A toy robot's upper arm joins the shoulder to a hand-posed elbow. This is the front half of the left one. Positions are (outward, up) from the shoulder axis at the robot's middle plane; the joint plane with the rear half contains that axis.

Neighbours:
- Shoulder hub Ø15.1, ending at 73.5 outward. It puts about 160 N on this half when a fist is pulled with 90 N.
- Shoulder armour: inner face 13.7 ahead of the joint. Its bosses, Ø4.7, pass through at (78.5, 1.8) and (89, −7.5).
- Rear half: well for a 2.2 mm screw at (82, −24).
- Elbow pin Ø3 × 32 at (86, −39), tilted 20° so that the forearm hangs outward.
- Forearm knuckle 18 wide on that pin, with a rubber ring of 2 mm cord at each side, to be squeezed to 1.6.
- Forearm's stop face: in a plane through the pin, 30° below straight ahead when the arm is straight. The elbow must stop at 80° and take 1 N m.

100,000 a year.

The half must carry a pull from elbow to shoulder and act as the elbow's front stop. ABS, injection moulded with 1.8 mm walls, gives a light hollow arm.

At the top is a round head, radius 23 mm and 13.5 deep, which fits in the armour with 0.2 mm to spare. Two 5.2 mm holes let the armour's bosses through, so head and armour turn as one. The hub bears on the head's inner wall: 160 N on 1.8 × 7.5 mm is 12 MPa.

At the elbow two ears stand 21.2 mm apart, which squeezes each ring by 0.4 mm for friction. The pin's seat is 32.3 mm long and closed at its ends, so the pin can't wander out. Ribs carry the ears' pull into the walls.

The lower face slopes at 50° through the pin's axis. With the forearm's 30° it meets face to face at 80°, so the stop load spreads over the 1.8 mm wall that closes the shell there. A screw boss stands 0.8 mm into the rear half and locates it.

CAD program (CadQuery, mm):

```python
"""Left upper arm front.

X runs outward from the robot's middle plane, Z ahead from the joint plane, and Y up from the floor: the shoulder axis lies at Y = 244.
"""

import math
import cadquery as cq

WALL = 1.8
RIB = 1.3
DRAFT, CORE_DRAFT = 1.2, 0.6
BLEND = 1
PAST, ABOVE = 0.3, 60  # how far a hollow reaches under the parting, and a cutter over it
SMALL = (2.2, 6.5, 4.2)
SPIGOT = 0.8  # a boss enters its well so far
PILOT_DEPTH = 9
SHOULDER_Z = 244
ELBOW_X = 86
ELBOW_Z = 205
ELBOW_TILT = 20
ARMOUR = [[(58.3, 233, 13), (58.3, 258, 12), (62.3, 273.8, 7), (65.5, 274.2, 7), (74.5, 268, 12), (60.3, 232.5, 16), (61, 259, 15), (64.3, 272.2, 11), (69.5, 226.7, 16.3), (80, 250, 17.8), (70, 245, 17.8), (80, 228, 16.5)],
          [(69, 267, 12.5), (75, 268.8, 13), (80.5, 268.8, 14.4), (86, 267.3, 15.4), (91, 264.7, 15.8), (95.5, 260.7, 16), (99.7, 254.8, 16.2), (98.5, 252.6, 16.4), (86, 243, 18), (69, 243, 17.4), (80, 257, 17.6)],
          [(66, 229.5, 16), (70, 226.5, 16.6), (87, 227, 16.5), (95, 234, 16.3), (96.5, 242, 16.3), (85, 249, 17.4), (68, 249, 17.4)]]
MOUTH = 13.7
ARMOUR_DISC = (77, 245.8)
DISC = 17
DISC_FACE = 20.2
ARMOUR_SCREWS = [(67, 264.8), (78.5, 245.8), (89, 236.5)]
BALL, BALL_DEPTH, BALL_BAND = 23, 13.5, 5
BALL_EDGE = [(71.5, 221, 20), (71.5, 254, 20), (90, 262.4, 20), (106, 262, 20), (106, 221, 20)]
BICEPS = [(196, 72, 99, 12, 2.6), (210, 67.6, 100.3, 13, 2.6), (222, 63.4, 99.8, 13.3, 2.6), (233, 62, 98.5, 13.3, 2.6)]
BICEPS_TOP, BICEPS_SCREW = 231.5, (82, 220)
ARM_BAND = [[(66, 226.6, 14.5), (70, 223.8, 15.2), (88, 224.3, 15.2), (88, 228, 15.6), (70, 228, 15.6)], [(86, 224.3, 15), (96.5, 231, 14.6), (107.8, 233.9, 9), (107.8, 236.5, 9), (106, 239, 9), (96, 240, 14.6), (90, 236, 15.4)]]
DETENT_X = 60.4
DETENT_HUB = 15
HUB_END = 73.5
KNUCKLE_WIDTH = 18
ELBOW_GAP = 5.8
ELBOW_EAR = 4.3
ELBOW_DISC = 7
ELBOW_WIDTH = 38.6
ELBOW_PIN, ELBOW_RING, UPPER_STOP = (3, 32), 1.6, 50


def oblong(x0, x1, y0, y1):
    return [(x0, y0), (x1, y0), (x1, y1), (x0, y1)]


def one(shapes):
    """Several solids as one body."""
    body, *rest = shapes
    for shape in rest:
        body = body.union(shape)
    return body


def dot(a, b):
    return a[0] * b[0] + a[1] * b[1] + a[2] * b[2]


def hull_planes(points):
    """Normal and distance of each facet round these corners; upright facets lean in by the draft."""
    corners, planes, lean = sorted({*points, *((x, y, 0) for x, y, _ in points)}), {}, math.radians(DRAFT)
    triples = [(a, b, c) for i, a in enumerate(corners) for j, b in enumerate(corners[i + 1:], i + 2) for c in corners[j:]]
    for a, b, c in triples:
        u, v = [q - p for p, q in zip(a, b)], [q - p for p, q in zip(a, c)]
        n = (u[1] * v[2] - u[2] * v[1], u[2] * v[0] - u[0] * v[2], u[0] * v[1] - u[1] * v[0])
        size = math.hypot(*n)
        for normal in ([way * k / size for k in n] for way in (1, -1) if size > 1e-9):
            far = dot(normal, a)
            if normal[2] > -0.5 and all(dot(normal, p) < far + 1e-7 for p in corners):
                if normal[2] < math.sin(lean):
                    k = math.cos(lean) / math.hypot(*normal[:2])
                    normal, far = (normal[0] * k, normal[1] * k, math.sin(lean)), far * k
                planes[tuple(round(k, 5) for k in normal)] = (tuple(normal), far)
    return list(planes.values())


def polyhedron(rims):
    """A flat-sided body from the corners of each of its faces."""
    faces = [cq.Face.makeFromWires(cq.Wire.makePolygon([cq.Vector(*p) for p in rim], close=True)) for rim in rims]
    return cq.Workplane(obj=cq.Solid.makeSolid(cq.Shell.makeShell(faces)))


def facets(points, inset=0.0):
    """A faceted block that stands on the parting plane; with an inset, the hollow inside it."""
    planes = [(n, far - inset) for n, far in hull_planes(points)] + [((0, 0, -1), PAST * (inset > 0))]
    rims = []
    for normal, far in planes:
        sheet = cq.Plane(origin=cq.Vector(*normal) * far, normal=normal)
        rim = [sheet.toWorldCoords(p).toTuple() for p in oblong(-900, 900, -900, 900)]
        for n, limit in (p for p in planes if p[0] != normal):
            kept = []
            for a, b in zip(rim, rim[1:] + rim[:1]):
                over_a, over_b = dot(n, a) - limit, dot(n, b) - limit
                kept += [a] * (over_a <= 0)
                if over_a * over_b < 0:
                    kept.append(tuple(p + (q - p) * over_a / (over_a - over_b) for p, q in zip(a, b)))
            rim = kept
        rim = [a for a, b in zip(rim, rim[1:] + rim[:1]) if math.dist(a, b) > 1e-6]
        if len(rim) > 2:
            rims.append(rim)
    return polyhedron(rims)


def blended(points):
    """A faceted block whose outer edges are rounded off."""
    skins = facets(points, BLEND).shell(BLEND).shells().vals()
    outer = max(skins, key=lambda skin: skin.Area())
    return cq.Workplane(obj=cq.Solid.makeSolid(outer)).intersect(slab())


def turned(profile, y=0):
    """A round body about a line across the arm at y, from its (along, radius) points."""
    rim = [(profile[0][0], 0), *((along, -r) for along, r in profile), (profile[-1][0], 0)]
    return cq.Workplane("XZ", origin=(0, y, 0)).polyline(rim).close().revolve(360, (0, 0), (1, 0))


def disc(profile):
    """A round body about the axis of the armour's disc, from its (height, radius) points."""
    rim = [(0, profile[0][0]), *((r, z) for z, r in profile), (0, profile[-1][0])]
    return cq.Workplane("XZ", origin=(*ARMOUR_DISC, 0)).polyline(rim).close().revolve(360, (0, 0), (0, 1))


def slab(inset=0.0):
    """All that lies over the parting plane."""
    under = PAST * (inset > 0)
    return cq.Workplane(origin=(0, 100, -under)).box(400, 600, 2 * ABOVE + under, centered=(True, True, False))


def section(y, x0, x1, height, fullness):
    """Half a rounded outline, from a little under the parting; it leans in by the draft."""
    sunk, x, half = 0.8, (x0 + x1) / 2, (x1 - x0) / 2
    lean, turns = min(math.tan(math.radians(DRAFT)) * height, half / 2), [k * math.pi / 200 for k in range(201)]
    rise = [abs(math.sin(t)) ** (2 / fullness) if 0 < k < 200 else 0 for k, t in enumerate(turns)]
    fine = [cq.Vector(x + (half - lean * r) * math.copysign(abs(math.cos(t)) ** (2 / fullness), math.cos(t)), y, (height + sunk) * r - sunk) for t, r in zip(turns, rise)]
    run = [0]
    for a, b in zip(fine, fine[1:]):
        run.append(run[-1] + (b - a).Length)
    points = [fine[0]]
    for k in range(1, 12):
        s = run[-1] * k / 12
        i = sum(r <= s for r in run) - 1
        points.append(fine[i] + (fine[i + 1] - fine[i]) * ((s - run[i]) / (run[i + 1] - run[i])))
    points.append(fine[-1])
    ways = [cq.Vector(-lean, 0, way * height).normalized() * (run[-1] / 12) for way in (1, -1)]
    arch = cq.Edge.makeSpline(points, tangents=ways, parameters=list(range(13)), scale=False)
    return cq.Wire.assembleEdges([arch, cq.Edge.makeLine(fine[-1], fine[0])])


def even(rows, count):
    """Rows at even steps, on curves that pass through the given ones and never overshoot them."""
    steps = [math.hypot(b[0] - a[0], max(abs(v - u) for u, v in zip(a[1:4], b[1:4]))) for a, b in zip(rows, rows[1:])]
    rates = [[(v - u) / h for u, v in zip(a, b)] for a, b, h in zip(rows, rows[1:], steps)]
    slopes = [rates[0], *([2 * p * q / (p + q) if p * q > 0 else 0 for p, q in zip(a, b)] for a, b in zip(rates, rates[1:])), rates[-1]]
    out = []
    for i in range(count):
        s, k = i * sum(steps) / (count - 1), 0
        while k < len(steps) - 1 and s > steps[k]:
            s, k = s - steps[k], k + 1
        t, h = s / steps[k], steps[k]
        out.append([(1 + 2 * t) * (1 - t) ** 2 * a + t * (1 - t) ** 2 * h * p + t * t * (3 - 2 * t) * b + t * t * (t - 1) * h * q for a, b, p, q in zip(rows[k], rows[k + 1], slopes[k], slopes[k + 1])])
    return out


def smooth(rows, inset=0.0):
    """A lofted half body through its rows."""
    rows = [(y, x0 + inset, x1 - inset, height - inset, fullness) for y, x0, x1, height, fullness in rows]
    body = cq.Solid.makeLoft([section(*row) for row in even(rows, 2 * len(rows))])
    return cq.Workplane(obj=body).intersect(slab(inset))


def within(skin, *features, wall=WALL):
    """Bosses and ribs, ended in the middle of the wall."""
    return one(features).cut(slab().cut(skin(wall / 2)))


def rib(x0, x1, y0, y1):
    """A rib that hangs from the wall down to the parting, thicker toward the wall."""
    spread = ABOVE * math.tan(math.radians(CORE_DRAFT))
    near = [(x, y, 0) for x, y in oblong(x0, x1, y0, y1)]
    far = [(x, y, ABOVE) for x, y in oblong(x0 - spread, x1 + spread, y0 - spread, y1 + spread)]
    return polyhedron([near, far, *([near[k - 1], near[k], far[k], far[k - 1]] for k in range(4))])


def rod(d, long, draft):
    """A round of diameter d at its foot; a positive draft narrows it on the way."""
    return cq.Workplane(obj=cq.Solid.makeCone(d / 2, d / 2 - long * math.tan(math.radians(draft)), long))


def boss(at, screw):
    """A cored post that hangs from the wall, with a lead-in."""
    outer, bore = 2 * screw[0] + 0.3, 0.8 * screw[0]
    post = rod(outer, ABOVE, -CORE_DRAFT).cut(rod(bore, PILOT_DEPTH * bore, CORE_DRAFT)).cut(rod(bore + 0.6, 0.3, 45))
    return post.translate((*at, -SPIGOT))


def at_elbow(body):
    return body.rotate((0, 0, 0), (0, 0, 1), ELBOW_TILT).translate((ELBOW_X, ELBOW_Z, 0))


def armour_skin(inset):
    cap = [(10, DISC / 2 + 0.1 - inset), (DISC_FACE - 1 - inset, DISC / 2 - 0.1 - inset), (DISC_FACE - inset, DISC / 2 - 1.2 - inset)]
    return one([*(facets(block, inset) for block in ARMOUR), disc(cap)])


def hub_bore():
    return turned([(x, DETENT_HUB / 2 + 0.18) for x in (DETENT_X, HUB_END + 0.5)], SHOULDER_Z)


def stop_wedge(angle, inset):
    """What an elbow's half may fill in front: it starts clear of the hinge and slopes away at this angle."""
    gap, slope = ELBOW_GAP, math.tan(math.radians(angle))
    corners = [(gap, gap / slope), (26 * slope, 26), (95, 26)]
    return facets([(x, y, h) for x in (-40, 40) for y, h in corners], inset)


def upper_arm_skin(inset):
    ball = disc([(-PAST * (inset > 0), BALL - inset), (BALL_DEPTH - 2.5 - inset / 2, BALL - 0.3 - inset), (BALL_DEPTH - inset, BALL - 2.5 - inset / 2)])
    bottom = at_elbow(stop_wedge(UPPER_STOP, inset))
    biceps = smooth(BICEPS, inset).intersect(facets([(x, y, 20) for x, y in oblong(50, 110, 190, BICEPS_TOP)], inset)).intersect(bottom)
    return ball.intersect(facets(BALL_EDGE, inset)).union(biceps)


def elbow_ears():
    inner, outer = KNUCKLE_WIDTH / 2 + ELBOW_RING, ELBOW_WIDTH / 2
    ear = turned([(inner, ELBOW_EAR - 0.3), (inner + 0.1, ELBOW_EAR), (outer - 3.1, ELBOW_EAR), (outer - 2.9, ELBOW_DISC), (outer - 1.2, ELBOW_DISC), (outer, ELBOW_DISC - 1.6)]).intersect(slab())
    ear = ear.union(facets([(x, y, ELBOW_EAR - 0.2) for x, y in oblong(inner + 0.1, outer - 4, 0, ELBOW_GAP + 1.5)]))
    return at_elbow(ear.union(ear.mirror("YZ")))


def ear_ribs():
    """They carry a pull on the elbow's ears into the walls of the biceps."""
    x = KNUCKLE_WIDTH / 2 + ELBOW_RING
    return [at_elbow(rib(middle - RIB / 2, middle + RIB / 2, ELBOW_GAP + 1, ELBOW_GAP + 7)) for middle in (x, -x)]


def upper_arm_ports():
    """The shoulder hub's bore, the elbow pin's seats and the dimples in the discs."""
    half, outer = ELBOW_PIN[1] / 2 + 0.15, ELBOW_WIDTH / 2
    cuts = [[(x, ELBOW_PIN[0] / 2 + 0.04) for x in (-half, half)], [(outer - 1, 2), (outer + 1, 2.6)], [(1 - outer, 2), (-1 - outer, 2.6)]]
    return [hub_bore(), *(at_elbow(turned(profile)) for profile in cuts)]


def upper_arm_holes():
    """The armour's screw bosses pass through the ball."""
    return cq.Workplane(origin=(0, 0, 5)).pushPoints(ARMOUR_SCREWS[1:]).circle(SMALL[0] + 0.4).extrude(ABOVE - 5)


def fin_room():
    return facets([(90, 231, 11.5), (90, 238, 11.5), (105.5, 235.6, 7.5), (105.5, 237.3, 7.5)], 0.01)


def upper_arm():
    body = upper_arm_skin(0).union(elbow_ears())
    band = disc([(0, BALL + 1.6), (BALL_BAND, BALL + 1.4), (BALL_BAND + 1, BALL - 0.5)])
    body = body.union(band.intersect(facets([(x, y, 9) for x, y in oblong(91.3, 106, 238, 270)])))
    over_mouth = cq.Workplane(origin=(50, 200, MOUTH - 0.15)).box(70, 90, ABOVE, centered=False)
    body = body.union(one([blended(block) for block in ARM_BAND]).cut(armour_skin(-0.2).intersect(over_mouth)))
    body = body.cut(upper_arm_skin(WALL)).cut(fin_room())
    body = body.union(within(upper_arm_skin, *ear_ribs(), boss(BICEPS_SCREW, SMALL)))
    for port in upper_arm_ports():
        body = body.cut(port)
    return body.cut(upper_arm_holes())


result = upper_arm()
```
